Design the piece that joins a drone's spray pump to two clamps on the tube above it. Take the first clamp's centre as datum, x along the tube: the clamps have flat undersides with M3 threads at x 0 and 36, y ±14, and the pump has four round feet 14 mm across with M4 clearance holes at x -14 and 50, y ±36, which hold its motor 8 mm below. Pump and fittings weigh 0.53 kg, or about 52 N in a hard landing, and it vibrates in a wet, corrosive place; 150 a year.

Two hole patterns in parallel planes need only a flat plate between them. It is cut by laser from 3 mm 7075-T6, tumbled and anodised against the fertiliser.

The feet lie 22 mm outside the clamp screws, so the plate bends there. With 26 N a side, and half the width working, that is 26 × 22 = 572 N mm on about 58 mm³, or 10 MPa. This leaves plenty in hand for vibration.

The outline is 78 × 86 mm with 7 mm corners, so it follows the 14 mm feet exactly and supports each one fully. Clamp screws enter from below through 3.4 mm holes. Their 3 mm heads fit in the 8 mm above the motor, and M3 × 8 screws leave 5 mm for the clamps' threads. The feet's holes are 4.5 mm, for through bolts with lock nuts on top that shaking can't loosen.

The model, in CadQuery:

```python
"""Pump plate."""

import cadquery as cq

CLEAR = {3: 3.4, 4: 4.5, 5: 5.5}
THICK_SHEET = 3
CLAMP_SCREW_OUT = 5
LEG_D = 18
PUMP_FEET = [(x, y) for x in (-14, 50) for y in (-36, 36)]
PUMP_CLAMPS = (0, 36)
PUMP_CLAMP_SCREW = LEG_D / 2 + CLAMP_SCREW_OUT

(x0, y0), (x1, y1) = PUMP_FEET[0], PUMP_FEET[-1]
plate = (
    cq.Workplane("XY")
    .center((x0 + x1) / 2, 0)
    .rect(x1 - x0 + 14, y1 - y0 + 14)
    .extrude(THICK_SHEET)
    .edges("|Z")
    .fillet(7)
)
feet = cq.Workplane("XY").pushPoints(PUMP_FEET).circle(CLEAR[4] / 2).extrude(THICK_SHEET)
clamps = (
    cq.Workplane("XY")
    .pushPoints([(x, y) for x in PUMP_CLAMPS for y in (-PUMP_CLAMP_SCREW, PUMP_CLAMP_SCREW)])
    .circle(CLEAR[3] / 2)
    .extrude(THICK_SHEET)
)

result = plate.cut(feet).cut(clamps)
```
